This is the front of a robot's head: it covers a touch display and frames the cameras and sensors round it. It lies in a white recess 243.4 mm wide and 163 mm high with full, rounded corners (a superellipse of exponent 4.9), 1.25 mm deep; the display's front is level with the recess's bottom. From the recess's centre, the 172 x 108 mm picture sits 4.5 mm up. Two cameras with 7 mm lenses are 56 mm left and right, 71 mm up. Below, at 71 mm down and seen from the front, the 10 mm lens of a passive infrared presence sensor stands 52 mm to the left and a 3 mm lamp 52 mm to the right, and a range sensor 24 x 6 mm is in the middle at 70 mm down. Touch must work through the panel. Plan for 2,000 a year.

Touch wants a thin cover with no air behind it, and the recess leaves 1.25 mm in all. I take 1 mm smoked acrylic, which leaves 0.25 mm for a layer of adhesive over picture and border. The adhesive is clear over the picture and black round it, since a light tint alone would let the display's edge and the white recess show. When the display is dark, the tint blends the picture with that border. The display and the recess's floor back the sheet, so 1 mm is stiff enough.

The panel is flat, so it is laser cut, with no mould and with clean edges. Its outline is 243 x 162.6 mm, 0.2 mm inside the recess all round.

The picture stays under one unbroken area. Cameras and sensors get open holes, because the tint would dim them, and even clear acrylic blocks the body heat that the presence sensor looks for: 13 mm for each camera, 15 mm for the presence lens, 4.5 mm for the lamp and a 30 x 10.5 mm slot for the range sensor. The camera holes keep about 3 mm to the panel's edge and 6 mm to the picture.

CAD program (build123d, mm):

```python
"""Face panel. One unbroken, lightly smoked lens over the screen."""

import math
from build123d import *

FACE_A, FACE_B, FACE_N = 121.5, 81.3, 4.9
LENS_T = 1
EYE_X, EYE_Y, EYE_D = 56, 71, 13
CHIN_X, CHIN_Y, PRESENCE_D, LAMP_D, SLOT = 52, -71, 15, 4.5, (30, 10.5)


def sin(degrees):
    return math.sin(math.radians(degrees))


def cos(degrees):
    return math.cos(math.radians(degrees))


def oval(turn, n):
    """A point of the unit superellipse of fullness n."""
    r = (abs(cos(turn)) ** n + abs(sin(turn)) ** n) ** (-1 / n)
    return r * cos(turn), r * sin(turn)


def loop(point, count=48):
    """A closed curve through point(turn); it begins at the top."""
    return Wire(Edge.make_spline([point(90 + 360 * k / count) for k in range(count)], periodic=True, parameters=list(range(count + 1))))


def ring(a, b, n, z, y=0):
    return loop(lambda turn: (a * oval(turn, n)[0], y + b * oval(turn, n)[1], z))


def face_outline():
    """The face, with its openings for the cameras, the sensors and the lamp."""
    with BuildSketch() as outline:
        add(Face(ring(FACE_A, FACE_B, FACE_N, 0)))
        with Locations((-EYE_X, EYE_Y), (EYE_X, EYE_Y)):
            Circle(EYE_D / 2, mode=Mode.SUBTRACT)
        with Locations((-CHIN_X, CHIN_Y)):
            Circle(PRESENCE_D / 2, mode=Mode.SUBTRACT)
        with Locations((CHIN_X, CHIN_Y)):
            Circle(LAMP_D / 2, mode=Mode.SUBTRACT)
        with Locations((0, CHIN_Y + 1)):
            RectangleRounded(*SLOT, 0.5, mode=Mode.SUBTRACT)
    return outline.face()


with BuildPart() as panel:
    extrude(face_outline(), amount=LENS_T, dir=(0, 0, -1))

result = panel.part
```
